- Soft stop that takes over from a prosthetic ankle's spring when the heel is loaded hard.
- Datum: floor under the ankle; y to the heel, z up.
- It stands on a spring tail whose top is at about z 38 and rises 8° rearward. Behind it is an upright face at y 48.6.
- That upright is 8.9 mm thick and has a 5 mm hole at z 42.
- Two rounded lugs, 4.5 mm in radius, come down from above, one on each side between x 4 and 18. First contact must be with their centres at y 37.3, z 64.5.
- From there they travel 6.6 mm; about 1.6 kN is wanted at the end. An ordinary step takes up about 1.1 mm of that, the proof load 3.3 mm and the ultimate load 5.5 mm.
- A link 6 mm wide swings through on the centre plane, down to z 47.
- In front stands the end of the ankle's leaf spring, 40 mm wide. Its top rear edge is at y 34.9, z 49.5.
- Replaceable by hand; water and grit. 1,500 a year.

The stop must build up to 1.6 kN over 6.6 mm, about 240 N/mm. Each ordinary step presses it only about 1.1 mm; the full travel lies beyond the ultimate load. Polyurethane rubber of 90 Shore A suits that and resists wear. It must be of the polyether type, as water breaks down the polyester type. The exact rate has to be measured.

It is pressed and cured in a mould that parts through the axis of its stem, so the barb comes free.

The block is 30 mm wide and about 13 mm deep. Two horns, 10.5 mm wide each, stand under the lugs, with a 9 mm gap between them for the link. At their roots they offer about 275 mm² together, so the full load is near 6 MPa there; at the narrower tops it is higher.

Each horn is hollowed to a 5 mm radius, 0.5 mm more than the lug, so the lug lands in a cradle and not on an edge.

The 5 mm stem passes through the upright and ends in a barb 0.7 mm proud all round. It buttons in without a screw, but not on the assembled foot: with its stem the bumper is 25 mm long, and only 13.7 mm lies between the leaf spring and the upright. To replace it, the upright must first be unbolted and taken off. That takes tools, and the same bolts hold the ankle's spring, so the bumper as drawn is not replaceable by hand. For that it must be split on the centre plane, so that each half slides in from its own side of the link. In place of the stem, an M3 thumb screw from behind then holds each half, through its own 3.2 mm hole in the upright, by a nut moulded into the rubber.

The model, in build123d:

```python
"""Heel bumper."""

import math
from build123d import *

ANKLE_Z = 56
BEND_Y = -25  # the ankle's spring bends about a line so far ahead of the ankle's axis
LEAN = 3.5  # built for a 10 mm heel, the foot leans back so far on a flat floor
C_OUTER = 35.5
FRONT_JOURNAL_R, FRONT_JOURNAL_ANGLE = 39, 26
LUG_R = 4.5
TONGUE = 2
SADDLE_R = C_OUTER + TONGUE
SADDLE_TO = -40
TAIL_Y = 48.5
TAIL_BEND = 15
TAIL_RISE = 8
POST_TOP_Z = 71
POST_DEPTH = 9
BUMPER_FROM, BUMPER_HALF, BUMPER_FRONT, BUMPER_BACK_Z = 6, 15, 35.5, 50
CRADLE_PLAY, CRADLE_END, HORN_TOP, HORN_GAP, HORN_ROOT_Z, HORN_EDGE = 0.5, -35, 2, 9, 46, 1
STEM_D, STEM_Z, STEM_BARB, STEM_HEAD = 5, 42, 0.7, 3
ANKLE = (0, ANKLE_Z)
BEND = (BEND_Y, ANKLE_Z)


def polar(r, angle, centre=(0, 0)):
    return (centre[0] + r * math.cos(math.radians(angle)), centre[1] + r * math.sin(math.radians(angle)))


def tan(angle):
    return math.tan(math.radians(angle))


def front_journal(toes_up=0):
    """Where the lugs' centres lie over the floor when the ankle is bent so far."""
    y, z = polar(FRONT_JOURNAL_R, FRONT_JOURNAL_ANGLE - LEAN, (-BEND_Y, 0))
    return polar(math.hypot(y, z), math.degrees(math.atan2(z, y)) + toes_up, BEND)


POST_FRONT, POST_BACK = TAIL_Y + 0.1, TAIL_Y + POST_DEPTH
TAIL_CENTRE = polar(SADDLE_R + TAIL_BEND, SADDLE_TO, ANKLE)


def tail_point(depth, y):
    """The point at y on the straight tail, so deep under its upper face."""
    start = polar(TAIL_BEND - depth, 90 + TAIL_RISE, TAIL_CENTRE)
    return (y, start[1] + (y - start[0]) * tan(TAIL_RISE))


def bumper_side():
    """From the side: its sole on the tail, its back against the upright, and the cradle that meets the lugs."""
    lug, r = front_journal(-BUMPER_FROM), LUG_R + CRADLE_PLAY
    centre = (lug[0], lug[1] + CRADLE_PLAY)
    lip, crest = (BUMPER_FRONT, centre[1] - math.sqrt(r**2 - (centre[0] - BUMPER_FRONT) ** 2)), polar(r, CRADLE_END, centre)
    with BuildSketch(Plane.YZ) as side:
        with BuildLine():
            Polyline(lip, tail_point(0, BUMPER_FRONT), tail_point(0, POST_FRONT), (POST_FRONT, BUMPER_BACK_Z), (crest[0] + HORN_TOP, crest[1]), crest)
            RadiusArc(crest, lip, r)
        make_face()
        fillet(side.vertices().group_by(Axis.Y)[-1], HORN_EDGE)
    return side.sketch


stem = STEM_D / 2
with BuildPart() as part:
    extrude(bumper_side(), amount=BUMPER_HALF, both=True)
    with BuildSketch(Plane.XZ):
        with Locations((0, HORN_ROOT_Z)):
            RectangleRounded(HORN_GAP, POST_TOP_Z, 2 * HORN_EDGE, align=(Align.CENTER, Align.MIN))
    extrude(amount=-POST_BACK, mode=Mode.SUBTRACT)
    with BuildSketch(Plane.XY.offset(STEM_Z)):
        Polygon((0, POST_FRONT), (stem, POST_FRONT), (stem, POST_BACK), (stem + STEM_BARB, POST_BACK), (stem + STEM_BARB, POST_BACK + STEM_BARB),
                (stem - STEM_BARB, POST_BACK + STEM_HEAD), (0, POST_BACK + STEM_HEAD), align=None)
    revolve(axis=Axis((0, 0, STEM_Z), (0, 1, 0)))

result = part.part
```
